- 120 a year, two per drone: each ends a diagonal brace between landing legs and fixes it to a clamp on the leg.
- Datum: the screw's axis, where it crosses the brace's axis; Z along the brace.
- Clamp: a flat boss face, 12 × 12 mm, which lies in the plane of the brace's axis. It has a pilot hole for a 2.9 × 13 mm tapping screw.
- Brace: tube of 9.525 mm outside diameter, its end at z = 17 mm.
- Behind the boss's face, the leg's surface is 7 mm away and the clamp's 25 mm collar 4 mm away at its nearest.
- The angle between brace and leg differs at the two ends, and one design must serve both.
- Load: 150 N along the brace, either way. Outdoors.

The eye must lie on one side of the brace's axis, since the boss fills the other, while the tube's socket surrounds that axis. Such an offset shape is simple to sinter from PA12.

The eye is a 10 mm wide tongue, 6.4 mm thick, with a round end, so it can sit at any angle on the boss. Beside its 3.4 mm hole 6.6 × 6.4 = 42 mm² remain: 150 N makes 3.6 MPa, and the 3.2 mm offset adds about 11 MPa of bending. PA12 stands that. The screw keeps more than 6 mm for the boss.

The barrel starts 14 mm from the screw, beyond the boss's corners at any angle. Its diameter is 13 mm, because on the leg's side only 7 mm are free. A 9.8 mm bore, 15 mm deep, leaves 0.3 mm for adhesive and walls of 1.6 mm; a 3 mm floor stops the tube.

CAD program (build123d, mm):

```python
"""Brace eye. A socket for the brace along Z, and a solid eye beside its axis."""

from build123d import *

M3_CLEAR = 3.4
LEAD_IN = 0.4
BRACE_D = 9.525
EYE_D, EYE_W, EYE_FLOOR, EYE_L, BRACE_END = 13, 10, 3, 32, 17  # from the eye's hole along the brace
UP = (Align.CENTER, Align.CENTER, Align.MIN)

with BuildPart() as eye:
    with Locations((0, 0, BRACE_END - EYE_FLOOR)):
        Cylinder(EYE_D / 2, EYE_L - BRACE_END + EYE_FLOOR, align=UP)
    with BuildSketch(Plane.XZ):
        Circle(EYE_W / 2)
        Rectangle(EYE_W, BRACE_END, align=(Align.CENTER, Align.MIN))
        Circle(M3_CLEAR / 2, mode=Mode.SUBTRACT)
    extrude(amount=-EYE_D / 2 + 0.1)
    with Locations((0, 0, EYE_L)):
        CounterSinkHole(BRACE_D / 2 + 0.15, BRACE_D / 2 + 0.15 + LEAD_IN, EYE_L - BRACE_END, 90)

result = eye.part
```
